Background: a plastic slat chain carries packs along a conveyor and comes back slack underneath. Guides above and below the returning run keep it in its path.

What one guide has to do:
- span the 430 mm between the conveyor's side plates, which are 9.5 mm thick with a 9 mm hole at each end of the guide's axis;
- be held by M8 x 20 screws from outside;
- let the chain run across it at up to 0.8 m/s, at slightly changing angles, without catching. The chain is acetal, 190 mm wide and weighs under 8 kg in all;
- stand spilt drink and washing.

240 are needed a year.

The chain is light and slow, so a fixed bar will do and a roller with bearings would only add cost. A round bar offers no edge to the slats at any angle.

I saw 25.4 mm bar of 304 to 430 mm, so its ends butt on both side plates and the screws clamp it without spacers. Stainless needs no coating, which the chain would wear off.

Each end is drilled and tapped M8, 20 mm deep, with the tapping drill run on to 25. An M8 x 20 screw loses 9.5 mm in the plate and keeps 10.5 mm of thread. The diameter leaves 8.7 mm of metal round that thread. Even the whole chain's 80 N at mid-span bends the bar by 80 x 430 / 4 = 8,600 N mm on 1,609 mm³, about 5 MPa.

The model, in FreeCAD:

```python
"""Return shoe."""

import FreeCAD as App
import Part
from FreeCAD import Vector

INCH = 25.4
PITCH = {3: 0.5, 4: 0.7, 5: 0.8, 6: 1, 8: 1.25, 10: 1.5, 12: 1.75, 16: 2, 20: 2.5}
END_THREAD = {8: 20, 12: 34}  # depth in the end of a spindle, by screw
SIDES = (-1, 1)
LANE_HALF = 215


def roller_spindle(half, d=17, screw=8):
    spindle = Part.makeCylinder(d / 2, 2 * half, Vector(0, 0, -half))
    for side in SIDES:
        spindle = spindle.cut(Part.makeCylinder(screw / 2, END_THREAD[screw], Vector(0, 0, side * half), Vector(0, 0, -side)))
    return spindle


shoe = roller_spindle(LANE_HALF, INCH)
for side in SIDES:
    shoe = shoe.cut(Part.makeCylinder(6.8 / 2, END_THREAD[8] + 4 * PITCH[8], Vector(0, 0, side * LANE_HALF), Vector(0, 0, -side)))

result = shoe
Part.show(result)
```
